- Closes the drive end of a robot's elbow, over a circuit board and its wiring. It is opened for service.
- Datum: the joint's axis, and the point where the side branch's axis crosses it; heights run toward the lid, 0° points along the branch.
- Housing: 117 mm across. Its rim is a slanted plane, 42 mm high on the axis, rising 19° toward 0°.
- Threads: M3, 8 mm deep, at 52 mm radius: 60° and 300° starting at height 49.5, and 180° at height 22.6.
- Gasket: 1 mm rubber, squeezed to 0.85 mm.
- Wiring: needs room up to height 63 within 30 mm of the axis.
- Load: knocks and handling. People work beside it, so no sharp edges.
- Indoors, dusty. 30 a year.

A domed cover on a slanted rim, with screw pockets at two heights, would need a costly mould for 30 pieces a year. Printed PA12 needs none and bears knocks; paint seals and colours it.

The wall is 2.2 mm. The top is 68 mm high on the axis and tilted by 4°, which leaves the wiring its 63 mm. A radius of about 9 mm rounds the edge for people nearby. Round the rim runs a bead that stands about 1 mm over the housing at the sides, and up to 2.6 mm at 180°, where it leans outward. It stiffens the edge.

Three M3 screws sit in pockets open to the side. Because the rim slants, the lid is much taller at 180°. A 35 mm screw there, against 16 mm at the other two, keeps every pocket only 10 to 13 mm deep, so a short key reaches them all.

The mouths of the three pockets and both edges of the bead are rounded by 0.5 mm. With only the dome and the bead's upper edge rounded, the rest would stay square, just where hands take hold of the lid. The same radius runs round the foot of each pocket, so that its mouth has no corners; it leaves a flat 5.6 mm wide for the 5.5 mm screw head.

The part in CadQuery (millimetres):

```python
"""Elbow lid."""

import math
import cadquery as cq

CLEAR = 3.4  # M3, ISO 273 medium
RIM_SLANT, CROWN_SLANT = 19, 4  # of a lid
GASKET_SET = 0.85
LID_WALL, LID_BOSS, LID_THREAD = 2.2, 3.5, 8
EDGE_R = 0.5  # of the edges that hands can reach

r, wall = 58.5, 4
rim, crown = 42, 68
lid_angles, lid_lengths = (60, 180, 300), (16, 35, 16)
screw_r = r - wall - 2.5


def slant(height, angle=RIM_SLANT):
    return cq.Workplane("XY", origin=(0, 0, height)).transformed(rotate=(0, -angle, 0))


def rim_height(x):
    return rim + x * math.tan(math.radians(RIM_SLANT))


def beyond(plane, side=1):
    """All that lies on one side of a plane."""
    return plane.rect(600, 600).extrude(side * 300)


def radial_slot(angle, nose_r, reach, start):
    """A round-nosed lug about a screw, which runs outward to a radius and upward from a height."""
    return (
        cq.Workplane("XY", origin=(0, 0, start))
        .moveTo(reach, -nose_r)
        .lineTo(screw_r, -nose_r)
        .threePointArc((screw_r - nose_r, 0), (screw_r, nose_r))
        .lineTo(reach, nose_r)
        .close()
        .extrude(2 * crown - start)
        .rotate((0, 0, 0), (0, 0, 1), angle)
    )


def lid_seats():
    """Where the heads of the lid's screws bear: angle and height."""
    seats = []
    for angle, length in zip(lid_angles, lid_lengths):
        thread = rim_height(screw_r * math.cos(math.radians(angle))) - 1.5
        seats.append((angle, thread + length - LID_THREAD + 2))
    return seats


def lid_dome(inset):
    foot = rim_height(-r) - 4
    cone = cq.Solid.makeCone(
        r + 0.4 - inset, r - 2.2 - inset, crown + 8 - foot, cq.Vector(0, 0, foot), cq.Vector(0, 0, 1)
    )
    return (
        cq.Workplane(obj=cone)
        .cut(beyond(slant(crown - inset, CROWN_SLANT)))
        .faces(">Z")
        .edges()
        .fillet(3 + r / 10 - inset)
    )


def screw_pocket(angle, height):
    """What is cut away over a screw's seat. Its foot is rounded, so that its mouth has no corners."""
    return radial_slot(angle, 3.3, r + 5, height).faces("<Z").edges().fillet(EDGE_R)


def lid_skin():
    """The dome with its screw pockets, whose mouths are rounded."""
    dome = lid_dome(0)
    pockets = [screw_pocket(*seat) for seat in lid_seats()]

    def touches(edge, shapes):
        middle = cq.Vertex.makeVertex(*edge.positionAt(0.5).toTuple())
        return min(middle.distance(s) for s in shapes) < 0.01

    skin = dome
    for pocket in pockets:
        skin = skin.cut(pocket)
    surface, tools = dome.faces().vals(), [pocket.val() for pocket in pockets]
    return skin.edges().filter(lambda e: touches(e, surface) and touches(e, tools)).fillet(EDGE_R)


parting = slant(rim).workplane(offset=GASKET_SET)

room = lid_dome(LID_WALL)
for angle in lid_angles:
    room = room.cut(radial_slot(angle, LID_BOSS, r, 0))
for angle, height in lid_seats():
    room = room.cut(radial_slot(angle, LID_BOSS + 1.5, r, height - 2.5))

# the bead round the rim
piece = (
    parting.ellipse((r + 1.2) / math.cos(math.radians(RIM_SLANT)), r + 1)
    .extrude(4)
    .faces("%PLANE")
    .edges()
    .fillet(EDGE_R)
)
piece = piece.union(lid_skin().cut(beyond(parting.workplane(offset=1), -1)))
piece = piece.cut(room)
for angle, height in lid_seats():
    a = math.radians(angle)
    hole = (
        cq.Workplane("XY", origin=(screw_r * math.cos(a), screw_r * math.sin(a), height))
        .circle(CLEAR / 2)
        .extrude(-crown)
    )
    piece = piece.cut(hole)

result = piece
```
